The small wheel at the end of a robot's flipper is split into two halves, one each side of a 12 mm thick fork. This part holds the wheel's two sealed 6003-2RS bearings (35 outside, 10 wide) in the fork.

Measure from the fork's mid-plane. The fork has a 44 mm bore and four M4 threads on a 54 circle. A spacer keeps the bearings' inner rings 14 mm apart, centred on the datum. Each half of the wheel has a rim that is 95 mm across inside and a web that starts 18 from the datum; nothing fixed may touch them.

A kerb can put 1 kN on one half alone, 17 mm off the datum. The wheel must be located both ways along its axle, yet its bearings must not be preloaded. It works in water and grit. We build 200 a year.

With 1 kN acting 17 mm off centre, the nearer bearing takes 1 × (12 + 17)/24 = 1.2 kN, since the bearings' middles are 24 mm apart. A 6003 bears that easily, so the housing can be a plain turned ring of 6061, anodised against the wet.

A shoulder in the middle separates the outer rings. It is 13.9 mm wide against the spacer's 14, so the wheel is held both ways with a tenth of play and no preload. The bearings go in from either end, each into a 34.98 mm seat that grips its outer ring. The first is pressed home on the shoulder. The second is pressed by both its rings at once, and only until its inner ring meets the spacer: its outer ring then stops a tenth short of the shoulder. Pressed home as well, it would let the spacer force the inner rings apart and preload both bearings.

Outside, a 43.96 mm pilot fills the fork's bore and carries the load. A flange 64 mm across and 4 thick lies on the fork's face and takes four M4 screws. It fits inside the rim, and the whole housing ends 17 mm from the datum, 1 mm short of the webs.

The part in CadQuery (millimetres):

```python
"""Tip housing. Its shoulder lies between two bearings, and is a tenth narrower than their spacer: it locates the wheel both ways without preload."""

import cadquery as cq

SLIP = 0.04  # off the diameter of a pilot
LEAD_IN = 0.5
SEAT_6003 = 34.98
CLEAR = {3: 3.4, 4: 4.5, 5: 5.5, 6: 6.6, 8: 9, 10: 11}
BEARINGS = {"6001": (12, 28, 8, 17), "7001": (12, 28, 8, 17), "6003": (17, 35, 10, 22.5), "6005": (25, 47, 12, 32), "6006": (30, 55, 13, 38), "6008": (40, 68, 15, 49), "32004": (20, 42, 15, 28)}

FORK_T = 12
TIP_HOUSING_D = 44
TIP_FLANGE = (64, 4)
TIP_SCREWS = (54, 4)
TIP_SPACER_L = 14
TIP_HALF = TIP_SPACER_L / 2 + BEARINGS["6003"][2]

pilot, seat, shoulder, (flange, thick) = TIP_HOUSING_D - SLIP, FORK_T / 2, TIP_SPACER_L / 2 - 0.05, TIP_FLANGE
screw_circle, screw_count = TIP_SCREWS

# Flange with its screw holes
part = (
    cq.Workplane("XY", origin=(0, 0, seat))
    .circle(flange / 2)
    .extrude(thick)
    .faces(">Z")
    .edges()
    .chamfer(LEAD_IN)
    .faces(">Z")
    .workplane()
    .polarArray(screw_circle / 2, 45, 360, screw_count)
    .hole(CLEAR[4])
)

# Collar above the flange, pilot below it
part = (
    part.faces(">Z")
    .workplane()
    .circle(42 / 2)
    .extrude(TIP_HALF - seat - thick)
    .faces("<Z")
    .workplane()
    .circle(pilot / 2)
    .extrude(TIP_HALF + seat)
)

# Bearing seats on both sides of the shoulder
part = (
    part.faces(">Z")
    .workplane()
    .hole(31)
    .faces(">Z")
    .workplane()
    .hole(SEAT_6003, TIP_HALF - shoulder)
    .faces("<Z")
    .workplane()
    .hole(SEAT_6003, TIP_HALF - shoulder)
    .faces("<Z or >Z")
    .edges()
    .chamfer(LEAD_IN)
)

result = part
```
